Design the rotor that draws water through a pool cleaner's filter. Heights are from the motor shaft's upper end, positive up.

- Duty: 15 m³/h upward against 5 kPa, at 2,700 rpm, anticlockwise seen from above.
- Motor: 0.21 N m rated, of which the shaft seals take 0.025.
- Shaft: vertical, 8 mm, two flats 6 mm apart from −16.5 up, M4 thread 10 mm deep in its end.
- Shaft seal housing below: 22 mm across, top at −17.4. Grit should be kept off it.
- Surrounding bore: 71.4 mm at −11, opening to 71.9 mm at +10.
- Fine sand passes the filter; the water is chlorinated.
- It is fitted from above.
- Yearly need: 60,000.

The flow is large for its pressure, which suits an axial rotor. Four blades reach 70 mm across, leaving at least 0.7 mm to the bore for sand. Their 33 mm pitch advances 1.49 m/s at 45 rev/s, against the 1.23 m/s that the water needs through the annulus. I estimate 0.155 N m for pumping and blade drag, within the 0.185 available; a flow test must confirm it.

Each blade spans 76°, so four cover 304° and none hides another from above. A two-part mould can therefore open straight, parting along the middle of the blades. They are foils, up to 2.4 mm thick. At 5 kPa each carries about 4 N, or some 8 MPa at its root, which glass-filled polypropylene bears easily.

The hub is 24.4 mm wide at its foot and ends 1.4 mm above the seal housing, which it covers, so grit is thrown outward. Inside, a ring-shaped hollow keeps the walls thin round a flatted socket. One recessed M4 screw holds the rotor down.

The part in FreeCAD (millimetres):

```python
"""Impeller. Its hub covers the shaft seal and slings grit off it. The motor shaft's upper end, the brief's zero, lies at Z = 150."""

import math
import FreeCAD as App
import Part
from FreeCAD import Vector

WALL = 2.5
DRAFT = 1.0
FINE_DRAFT = 0.6  # the shaft's socket
MOTOR_SHAFT_D = 8
SHAFT_FLAT = 3
PUMP_SHAFT_Z = 150
IMPELLER_D = 70
IMPELLER_Z = (138, 156)
BLADES = 4
IMPELLER_PITCH, BLADE_SPAN, HUB_Z = 33, 76, (134, 157)  # 15 m3/h against 5 kPa at 2700 rpm take 0.11 N m, the blades' drag 0.045 and the seals 0.025
FOIL = (0.8, 1.9, 2.3, 2.4, 2.2, 1.9, 1.6, 1.2, 0.8)  # a blade's thickness from nose to tail
AXIS = Vector(0, 0, 1)


def slope(degrees):
    return math.tan(math.radians(degrees))


def polar(r, degrees, z=0):
    return Vector(r * math.cos(math.radians(degrees)), r * math.sin(math.radians(degrees)), z)


def cone(d, z0, z1, draft=DRAFT):
    """A round post of diameter d at z0, narrowing toward z1."""
    h = z1 - z0
    return Part.makeCone(d / 2, d / 2 - h * slope(draft), h, Vector(0, 0, z0))


def around(shape, count, start=0):
    return [shape.rotated(Vector(0, 0, 0), AXIS, start + 360 * k / count) for k in range(count)]


def flatted(d, flat, z0, z1, draft):
    """A round with two flats, that far from its axis."""
    sections = []
    for x, z in ((flat, z0), (flat - (z1 - z0) * slope(draft), z1)):
        sections.append(Part.makePolygon([Vector(-x, -d, z), Vector(x, -d, z), Vector(x, d, z), Vector(-x, d, z), Vector(-x, -d, z)]))
    return cone(d, z0, z1, draft).common(Part.makeLoft(sections, True, True))


def blade(inner, outer, under=0):
    """A foil on a screw surface between two radii, or what lies so far under its middle; both ends have draft."""
    span, rise = BLADE_SPAN, IMPELLER_PITCH * BLADE_SPAN / 360

    def point(r, z, t):
        return polar(r, -span * t, IMPELLER_Z[0] + 4 + rise * t + z) + polar(z * slope(4 * t - 2), 90 - span * t)

    sections = []
    for k, thick in enumerate(FOIL):
        low, high = (-under, 0) if under else (-thick / 2, thick / 2)
        t = k / (len(FOIL) - 1)
        points = [point(r, z, t) for r, z in ((inner, low), (outer, low), (outer, high), (inner, high))]
        sections.append(Part.makePolygon(points + points[:1]))
    return Part.makeLoft(sections, True, False, False, 8)


foot, top = HUB_Z
gap = (360 / BLADES - BLADE_SPAN) / 2  # the round faces' seams lie between two blades

hub = Part.makeCone(12.2, 11.8, top - foot, Vector(0, 0, foot))
hub = hub.makeFillet(3, [e for e in hub.Edges if abs(e.CenterOfMass.z - top) < 0.01])
hub = hub.rotated(Vector(0, 0, 0), AXIS, gap)

skirt = cone(24.6, foot, top, -DRAFT).rotated(Vector(0, 0, 0), AXIS, gap)
support = blade(11, 14, 30).common(skirt)  # under a blade the hub's draft is the other way

impeller = hub.multiFuse(around(blade(10.5, IMPELLER_D / 2), BLADES))
impeller = impeller.multiFuse(around(support, BLADES)).removeSplitter()

groove_h = top - 3 - (foot - 1)
groove = Part.makeCone(9.8, 9.5, groove_h, Vector(0, 0, foot - 1)).cut(Part.makeCone(6.4, 6.7, groove_h, Vector(0, 0, foot - 1)))
socket = flatted(MOTOR_SHAFT_D + 0.36, SHAFT_FLAT + 0.18, foot - 0.1, PUMP_SHAFT_Z, FINE_DRAFT)
impeller = impeller.cut(groove).cut(socket)
impeller = impeller.cut(cone(8.8, PUMP_SHAFT_Z + WALL, top + 1, -DRAFT))
impeller = impeller.cut(Part.makeCylinder(2.2, top - PUMP_SHAFT_Z + 1, Vector(0, 0, PUMP_SHAFT_Z - 1)))

result = impeller
Part.show(result)
```
